Heat from a small round oven at 45 °C must not leak into its instrument box, which may be at 5 °C. This piece insulates the oven's side.

- The oven is 64 mm long and 64.1 mm in diameter over its heater. Separate pads cover the ends.
- The heater's lead joint is a lump 6 mm wide and 1.5 mm high, from 48 to 54 mm along the oven. Its leads run on to the end at 64 mm.
- The nearest wall of the box lies 43 mm from the oven's axis, and needs an air gap.
- At most 5 W may pass through the side.
- It goes on over the closed oven, with pipes already at both ends, and is stuck in place.
- 600 a year, dry indoor air.

With pipes at both ends a closed sleeve would be awkward to pull on, so the wrap is a flat strip laid round the oven. Closed-cell foam bends easily and is cut with a steel-rule die.

The heat limit sets the thickness. At 6 mm, foam of 0.04 W/mK over 64 mm of length passes 2π × 0.04 × 0.064 / ln(76.1 / 64.1) = 0.094 W/K, or 3.7 W at 40 K. At 3 mm it would pass 7 W. The outside becomes 76.1 mm, 5 mm short of the nearest wall.

The strip covers the oven's full length and meets itself in a seam about 0.6 mm wide. A notch opposite the seam, 16 mm long and about 9 mm wide, starts where the lead joint starts and runs out to the end. The foam then lies flat beside the joint, and the leads leave without being pinched.

The model, in build123d:

```python
"""Foam wrap. A strip laid round the heater, with a notch for its leads opposite the seam."""

from build123d import *

SHELL_D = 63.5
SHELL_L = 64
FOAM_T = 6
HEATER_T = 0.3
NOTCH_L = 16
NOTCH_ARC = 16
SEAM_ARC = 1
WRAP_BORE = SHELL_D + 2 * HEATER_T

with BuildPart() as wrap:
    for arc, length, mode in ((360 - SEAM_ARC, SHELL_L, Mode.ADD), (NOTCH_ARC, NOTCH_L, Mode.SUBTRACT)):
        with BuildSketch(Plane.XZ.rotated((0, 0, -arc / 2))):
            with Locations((WRAP_BORE / 2, SHELL_L)):
                Rectangle(FOAM_T, length, align=(Align.MIN, Align.MAX))
        revolve(axis=Axis.Z, revolution_arc=arc, mode=mode)

result = wrap.part
```
